A transformer core made of varnished sheets must be tied to earth at one point. Design the link from the core to the steel foot it stands on.

Take the core's end face as x = 0, positive inward, and its underside as z = 0. There are two slots in the end face, each 0.3 mm high, 12.1 mm deep and 36 mm wide: one at z = 0, the other at z = 24. The lower slot opens downward on the bare steel of the foot, which starts at x = 2. Clamping studs squeeze the whole stack. Their holes begin at x = 13.75, in the middle of the slots' width.

A painted steel cover stands 1 mm outside the end face. The link carries no working current, only the core's stray charge. It sees heat and varnish, and must stay in contact for life. One per transformer, 1,500 a year.

Two slots one above the other suggest a U: one leg between the core's sheets, the other between core and foot. The studs' pressure then holds both contacts, and no screw is needed. Pressure alone can't be trusted to break through the sheets' varnish, so it must be scraped off the face of one sheet where the upper leg will lie, before the core is clamped.

The strip is copper, 0.3 mm thick to fill the slots exactly; thicker stock would hold the sheets apart. It is 15 mm wide, and the legs reach 12 mm in, so they stop 1.75 mm short of the stud hole. The lower leg lies on the foot over 10 mm of its length.

The back of the U stands 0.6 mm outside the end face, which leaves 0.4 mm to the cover. Copper this thin folds over a mandrel to a 0.3 mm inside radius. The blank is laser cut from foil. Tin keeps the contact faces from oxidising against the steel.

CAD program (FreeCAD, mm):

```python
"""Core earth strip. Earths the core once: one leg is tucked between the sheets, the other clamped on the foot's bare jaw.

The legs point along +Y, which is the brief's x, and y = 0 is the core's end face.
z = 0 is the middle of the lower leg's thickness, 0.15 above the core's underside.
"""

import FreeCAD as App
import Part
from FreeCAD import Vector

SHEET_T = 0.3
STRIP_W, STRIP_L, STRIP_H = 15, 12, 24  # the core's earth strip


def rounded_block(y, z, height, r):
    """A block from y to the leg ends, with its two back edges rounded."""
    block = Part.makeBox(STRIP_W, STRIP_L - y, height, Vector(-STRIP_W / 2, y, z))
    edges = [e for e in block.Edges if e.BoundBox.YMax < 0 and e.BoundBox.XLength > STRIP_W / 2]
    return block.makeFillet(r, edges)


back = -1.5 * SHEET_T
outside = rounded_block(back - SHEET_T / 2, -SHEET_T / 2, STRIP_H + SHEET_T, 2 * SHEET_T)
inside = rounded_block(back + SHEET_T / 2, SHEET_T / 2, STRIP_H - SHEET_T, SHEET_T)
strip = outside.cut(inside)

result = strip
Part.show(result)
```
